- Job: stiffen the corner between a tracked machine's drive plate and its rear axle tube. Two pieces per corner, level, with mid-planes 30 mm above and below the tube's mid-height.
- Datum: the corner where the tube's rear face meets the plate's inner face.
- Tube: 80 mm square; its rear face is flat to 34 mm above and below mid-height.
- Plate: upright, S355, 12 mm thick, 145 mm high at the datum, running aft.
- Motor case: 130 mm diameter, axis 154 mm aft at mid-height, standing inward from the plate. The nearest screw head is 18 mm across, 74 mm aft at mid-height, and needs a key.
- Load: 15 kN forward at the sprocket, 81 mm outboard of the plate's mid-plane, when a stone jams the track.
- Outdoors, wet and muddy. Eight a year.

The sprocket's pull bends the drive plate sideways: 15 kN × 81 mm = 1.2 kN m. Alone, the plate's 145 × 12 mm section would see about 350 MPa, which is S355's yield. A gusset standing edge-on to that bending takes it into the tube.

It is laser-cut from 8 mm S235 and welded on. At 30 mm from mid-height, 8 mm just stays on the tube's flat face. It runs 140 mm along the tube, where there is room, but only 88 mm along the plate. Its end then lies 71 mm from the motor's axis, 6 mm clear of the case. The pair leaves 52 mm between them for the screw head and its key.

The inner corner is cut off by 8 mm, so the gusset passes over the weld between plate and tube. The tips end blunt, 20 and 15 mm wide, because a sharp point would burn away in welding.

CAD program (build123d, mm):

```python
"""Motor gusset."""

from build123d import *

GUSSET = (88, 140)
GUSSET_T = 8


def outline(*corners, on=Plane.XY):
    """A sketch through corners (u, v) or (u, v, radius)."""
    with BuildSketch(on) as sketch:
        Polygon(*[c[:2] for c in corners], align=None)
        for u, v, *radius in corners:
            if radius and radius[0]:
                fillet(sketch.vertices().sort_by_distance((u, v, 0))[0], radius[0])
    return sketch.sketch


along, inward = GUSSET
with BuildPart() as gusset:
    extrude(outline((8, 0), (along, 0), (along, 20), (15, inward), (0, inward), (0, 8)), amount=GUSSET_T / 2, both=True)

result = gusset.part
```
